This round cover closes one side of a robot's wrist and is also its drive plate: the torque of the tilt reducer reaches the housing only through it. Datum: the housing's outer face on the tilt axis; z outward, x away from the tool flange. Angles run anticlockwise from x, seen from outside.

- Housing: bore Ø116, 6 deep; twelve M5 threads on Ø139, evenly spaced from 20°; outside diameter 158.
- Reducer output: face at z = 4, centring spigot Ø24 × 2.5. M5 threads: nine on Ø68 and six on Ø42, in three groups about 80°, 200° and 320°. Each group has three on Ø68, 22° apart, and two on Ø42, 40° apart.
- The reducer's fixed body, Ø86, reaches z = 1 and must not touch.
- Torque: 135 N m peak, in both directions.
- Grease is refilled through the centre of the reducer's output.
- Splashes and weld spatter.
- 200 a year.

The cover has to hold two parts concentric, so both pilots are turned in one chucking, from 6061-T6. It is then drilled, tumbled and painted.

The outer pilot is a ring 4 mm deep with 0.16 mm of clearance in the Ø116 bore. The inner one is a Ø24 recess for the reducer's spigot. Between them a Ø90 recess clears the reducer's fixed body by 2 mm at the side and 3 mm above.

The rim is Ø152 and 6 mm thick. At 135 N m each of its twelve screws carries 135 / (12 × 0.0695) = 162 N, which friction between the clamped faces can take. The middle rises to 14 mm, so the fifteen output screws can be sunk 5.5 mm and still have 4.5 mm under their heads.

A small boss in the centre has an M10 thread right through, for the grease plug.

CAD program (CadQuery, mm):

```python
"""Side cover."""

import math
import cadquery as cq

WIDE_FIT = 0.16  # off a large pilot in a milled bore
LEAD = 0.5  # lead-in chamfer
M5_CLEAR, M5_SINK = 5.5, 10


def polar(r, angle):
    return r * math.cos(math.radians(angle)), r * math.sin(math.radians(angle))


def evenly(count, start=0):
    return [start + 360 * k / count for k in range(count)]


def groups(count, offsets, start=0):
    return [a + b for a in evenly(count, start) for b in offsets]


def ring(circle, angles):
    return [polar(circle / 2, a) for a in angles]


HEAD_NEAR = 44
BEND_OUT = 26
BEND_OUT_PILOT = 24
BEND_SCREWS = ring(68, groups(3, (-22, 0, 22), 80)) + ring(42, groups(3, (-20, 20), 80))
DISC_D, DISC_BORE, DISC_Y, SIDE_COVER_T, SIDE_BOSS, SIDE_CIRCLE = 158, 112, 66, 14, 2, 139


def corners(profile):
    """The points of a turned profile of (diameter, z); a third number chamfers that corner."""
    points = []
    for k, (d, z, *chamfered) in enumerate(profile):
        if chamfered:
            for d1, z1, *_ in (profile[k - 1], profile[(k + 1) % len(profile)]):
                share = chamfered[0] / math.hypot((d1 - d) / 2, z1 - z)
                points.append((d + (d1 - d) * share, z + (z1 - z) * share))
        else:
            points.append((d, z))
    return points


SIDE_RECESS = HEAD_NEAR + BEND_OUT - DISC_Y
SIDE_COVER = [(0, SIDE_RECESS + 3), (BEND_OUT_PILOT, SIDE_RECESS + 3), (BEND_OUT_PILOT, SIDE_RECESS, LEAD), (90, SIDE_RECESS), (90, 0), (DISC_BORE - 2, 0), (DISC_BORE - 2, -4, LEAD), (DISC_BORE + 4 - WIDE_FIT, -4, LEAD), (DISC_BORE + 4 - WIDE_FIT, 0),
              (DISC_D - 6, 0), (DISC_D - 6, 6, 1.5), (126, 6), (124, 9), (110, 9), (108, SIDE_COVER_T, 2), (28, SIDE_COVER_T), (26, SIDE_COVER_T + SIDE_BOSS), (0, SIDE_COVER_T + SIDE_BOSS)]


def make_side_cover():
    return (
        cq.Workplane("XZ")
        .polyline([(d / 2, z) for d, z in corners(SIDE_COVER)])
        .close()
        .revolve(360, (0, 0, 0), (0, 1, 0))
        .copyWorkplane(cq.Workplane("XY", origin=(0, 0, 6)))
        .pushPoints(ring(SIDE_CIRCLE, evenly(12, 20)))
        .cboreHole(M5_CLEAR, M5_SINK, 2)
        .copyWorkplane(cq.Workplane("XY", origin=(0, 0, SIDE_COVER_T)))
        .pushPoints(BEND_SCREWS)
        .cboreHole(M5_CLEAR, M5_SINK, 5.5)
        .copyWorkplane(cq.Workplane("XY", origin=(0, 0, SIDE_COVER_T + SIDE_BOSS)))
        .pushPoints([(0, 0)])
        .hole(10)
    )


result = make_side_cover()
```
